Design the left side wall of a welded body for an outdoor robot carrier, 100 a year. It joins the floor to a bolted deck and carries half of a 100 kg payload. Coordinates run from the vehicle's centre, z from the floor's top. Motors of 101 mm diameter lie outside at y = ±400 and reach in to x = -141. Inside, equipment reaches x = -149 from y = -305 to -105, and cable clips reach x = -173 from y = -56 to 206. The deck's M6 bolts are at (-98, ±398) and (-164, 0), in nuts that need 9 mm holes at z = 264. The end panels' outer faces run through (y, z) = (-473, 264), (-495, 264), (-570, 146), (-570, 43), (-504, -8) and (473, 264), (495, 264), (564, 202), (564, 68), (505, -7); both are 2 mm thick. An aerial on a 10 mm stem needs a place high on the outside. Rain must stay out.

Motors outside and equipment inside want the same width, so the wall steps. Its outer face is at x = -181 between y = ±312 and at x = -115 beyond. Four upright folds in one 2 mm S235 sheet do this without a seam, and the folds stiffen it. The ends are laser cut to the inner line of the end panels, with 0.2 mm for the weld, and reach 3 mm below the floor's top to close the gap over its end bends.

Three flanges, 30 mm wide, fold inward at the top to carry the deck's nuts and a gasket. A flange can't fold round an upright bend, so each stops 20 mm short of the steps, and separate plates must bridge those gaps. The aerial's 10.5 mm hole is at y = -360, 17 mm below the top edge.

The model, in CadQuery:

```python
"""Left wall."""

import cadquery as cq

TRAY_W, TRAY_L, TRAY_H, TRAY_T = 444, 1006, 60, 3
SHEET_T = 2
SEAM = 0.2  # gap at welded edges
RELIEF = 2
WAIST_X, BAY_X, BAY_Y = 115, 181, 312  # outside of the narrow ends, and of the wide bay
BOX_H = 264
FLANGE_W, FLANGE_SHORT = 30, 20  # top flanges, and how far they stop from an upright bend
END_LIP_Y = 473
CONTROL_LINE = [(-END_LIP_Y, BOX_H), (-495, BOX_H), (-570, 146), (-570, 43), (-504.3, -8)]  # outside, in y and z
NOSE_LINE = [(END_LIP_Y, BOX_H), (495, BOX_H), (564, 202), (564, 68), (504.6, -7)]
DECK_END_BOLT, DECK_MID_BOLT = (98, 398), 164
DECK_BOLTS = [(DECK_END_BOLT[0], -DECK_END_BOLT[1]), (DECK_MID_BOLT, 0), DECK_END_BOLT]
RIVET_NUT_HOLE = 9  # the deck is drawn down onto the nuts' heads
END_TAB, END_TAB_PLAY = 3, 1  # the walls' ends reach down over the tray's bend and close the gap to the end panels
AERIAL_Y = 360
AERIAL_DOWN = 17
STEM_HOLE = 10.5
WALL_LINE = [(WAIST_X, CONTROL_LINE[2][0]), (WAIST_X, -BAY_Y), (BAY_X, -BAY_Y), (BAY_X, BAY_Y), (WAIST_X, BAY_Y), (WAIST_X, NOSE_LINE[2][0])]


def rounded(corners):
    """A polygon; a third number rounds that corner."""
    points = [c[:2] for c in corners]
    sketch = cq.Sketch().polygon(points + points[:1])
    for x, y, radius in (c for c in corners if len(c) == 3 and c[2]):
        sketch = sketch.reset().vertices(cq.selectors.NearestToPointSelector((x, y, 0))).fillet(radius)
    return sketch.reset()


def beside(points, distance):
    """The line that runs at this distance to the left of the points."""
    ways = [(cq.Vector(b) - cq.Vector(a)).normalized() for a, b in zip(points, points[1:])]
    lefts = [cq.Vector(-w.y, w.x) for w in ways]
    moves = [(a + b) * (distance / (1 + a.dot(b))) for a, b in zip(lefts[:1] + lefts, lefts + lefts[-1:])]
    return [(x + m.x, y + m.y) for (x, y), m in zip(points, moves)]


def bent_strip(points, t):
    """Section of a sheet that lies to the left of the points (t negative: to the right)."""
    turns = [
        (cq.Vector(b) - cq.Vector(a)).cross(cq.Vector(c) - cq.Vector(b)).z * t > 0
        for a, b, c in zip(points, points[1:], points[2:])
    ]
    near = [0, *(abs(t) * (2 if outside else 1) for outside in turns), 0]
    far = [0, *(abs(t) * (1 if outside else 2) for outside in turns), 0]
    return rounded([(*p, r) for p, r in zip(points, near)] + [(*p, r) for p, r in zip(beside(points, t), far)][::-1])


def both_sides(half):
    """A line that is symmetric about its second axis, from its right half."""
    return [(-p[0], *p[1:]) for p in half[::-1]] + list(half)


def side_wall():
    """The reliefs beside its top flanges are welded shut, so that the gasket lies on an unbroken rim; they are drawn as cut"""
    control, nose = beside(CONTROL_LINE, SHEET_T + SEAM), beside(NOSE_LINE, -SHEET_T - SEAM)
    bend, flange_end = 2 * SHEET_T, END_LIP_Y - 1 - RELIEF
    flanges = [
        (WAIST_X, -flange_end, -BAY_Y - FLANGE_SHORT),
        (BAY_X, FLANGE_SHORT - BAY_Y, BAY_Y - FLANGE_SHORT),
        (WAIST_X, BAY_Y + FLANGE_SHORT, flange_end),
    ]
    wall = (
        cq.Workplane("XY", origin=(0, 0, -END_TAB))
        .placeSketch(bent_strip(WALL_LINE, SHEET_T))
        .extrude(END_TAB + BOX_H)
    )

    # the ends follow the inside of control panel and nose
    ends = [
        [(s * flange_end, BOX_H + 1), (s * flange_end, line[0][1]), *[(*p, SHEET_T) for p in line[1:-1]], line[-1]]
        for s, line in ((-1, control), (1, nose))
    ]
    tray = both_sides([(TRAY_L / 2 + END_TAB_PLAY, 0, 2 * TRAY_T), (TRAY_L / 2 + END_TAB_PLAY, -TRAY_H)])
    wall = wall.intersect(cq.Workplane("YZ").placeSketch(rounded(ends[0] + ends[1][::-1])).extrude(TRAY_W))
    wall = wall.cut(cq.Workplane("YZ").placeSketch(rounded(tray)).extrude(TRAY_W))

    for x, start, end in flanges:
        relief = cq.Workplane("XY", origin=(x, (start + end) / 2, BOX_H - bend - RELIEF)).box(
            2 * bend, end - start + 2 * RELIEF, 2 * bend, centered=(True, True, False)
        )
        flange = (
            cq.Workplane("XZ", origin=(0, end, 0))
            .placeSketch(bent_strip([(x, BOX_H - bend - RELIEF), (x, BOX_H), (x - FLANGE_W, BOX_H)], SHEET_T))
            .extrude(end - start)
        )
        wall = wall.cut(relief).union(flange)

    bolt_holes = (
        cq.Workplane("XY", origin=(0, 0, BOX_H))
        .pushPoints(DECK_BOLTS)
        .circle(RIVET_NUT_HOLE / 2)
        .extrude(-SHEET_T)
    )
    return wall.cut(bolt_holes)


aerial_hole = (
    cq.Workplane("YZ", origin=(-WAIST_X, -AERIAL_Y, BOX_H - AERIAL_DOWN))
    .circle(STEM_HOLE / 2)
    .extrude(SHEET_T)
)

result = side_wall().mirror("YZ").cut(aerial_hole)
```
